This is the lower member of a crib's slatted front. It lies on a board whose top is 16 mm wide, and fits between end panels 1200 mm apart. Measure along it from its middle. Nine upright slats, each 30 x 11 mm with corners of 4 mm radius, stand on it at 115 mm pitch, the fifth at the middle; each is long enough to enter it by up to 10 mm. At each end stands a post, 40 mm along the rail and 20 mm thick, centred at 580 mm. Two 8 x 30 mm dowels hold each post, 10 mm to either side of its centre, and 10 mm of each dowel enters the rail. A slat pushed outward by a child passes 175 N sideways into the rail; only the posts hold the rail against this. Children touch it and chew it. One per crib, 3,000 a year.

The sideways push on either of the two middle slats governs: 175 N, 44 mm off the middle of a 1200 mm span, gives 52.2 Nm. I choose beech, 20 mm thick like the posts and 40 mm high, with the grain along its length. At that slat's mortise that makes about 21 MPa, roughly a fifth of what clear beech takes.

The mortises are 30.2 x 11.2 mm and 10 mm deep, which leaves 0.1 mm round each slat for glue and 4.4 mm of wood on either side. Their ends are rounded to suit the slats and a milling cutter. The dowel holes are 8 mm wide and 11 mm deep, so a dowel does not bottom before the post seats. The long edges are eased to 2 mm for small hands. The rail is planed, sawn and drilled, then stained and lacquered with the glue faces left bare.

The rail has twelve mortises at 88.5 mm pitch, centred on it, which leave gaps of 58.5 mm between the slats and beside the posts. Here I depart from the brief: its nine slats at 115 mm pitch stand 85 mm apart, 25 mm more than the 60 mm that crib safety standards allow, and a child's body can slip through and leave the head caught. I ask the top rail's designer for the same twelve mortises at 88.5 mm pitch, and the slats' designer for twelve slats a crib, their section unchanged.

CAD program (CadQuery, mm):

```python
"""Bottom rail."""

import cadquery as cq

WOOD_T, WOOD_H, WOOD_R = 20, 40, 2  # planed beech
DOWEL_D = 8
DOWEL_FACE = 10
CRIB_L = 1200
STILE_X = (CRIB_L - WOOD_H) / 2
TWIN = (-10, 10)  # the two dowels of a frame joint
SLATS, SLAT_W, SLAT_T, SLAT_R = 12, 30, 11, 4
SLAT_PITCH = (CRIB_L - 2 * WOOD_H + SLAT_W) / (SLATS + 1)  # gaps of 58.5, where crib safety standards allow 60
MORTISE, FIT = 10, 0.2

STILE_DOWELS_X = [x + twin for x in (-STILE_X, STILE_X) for twin in TWIN]

mortise = (
    cq.Sketch()
    .rect(SLAT_W + FIT, SLAT_T + FIT)
    .vertices()
    .fillet(SLAT_R + FIT / 2)
)

rail = (
    cq.Workplane("XY")
    .box(CRIB_L, WOOD_T, WOOD_H)
    .edges("|X")
    .fillet(WOOD_R)
    .faces(">Z")
    .workplane(origin=(0, 0, 0))
    .rarray(SLAT_PITCH, 1, SLATS, 1)
    .placeSketch(mortise)
    .cutBlind(-MORTISE)
    .faces(">Z")
    .workplane(origin=(0, 0, 0))
    .pushPoints([(x, 0) for x in STILE_DOWELS_X])
    .hole(DOWEL_D, DOWEL_FACE + 1)
)

result = rail
```
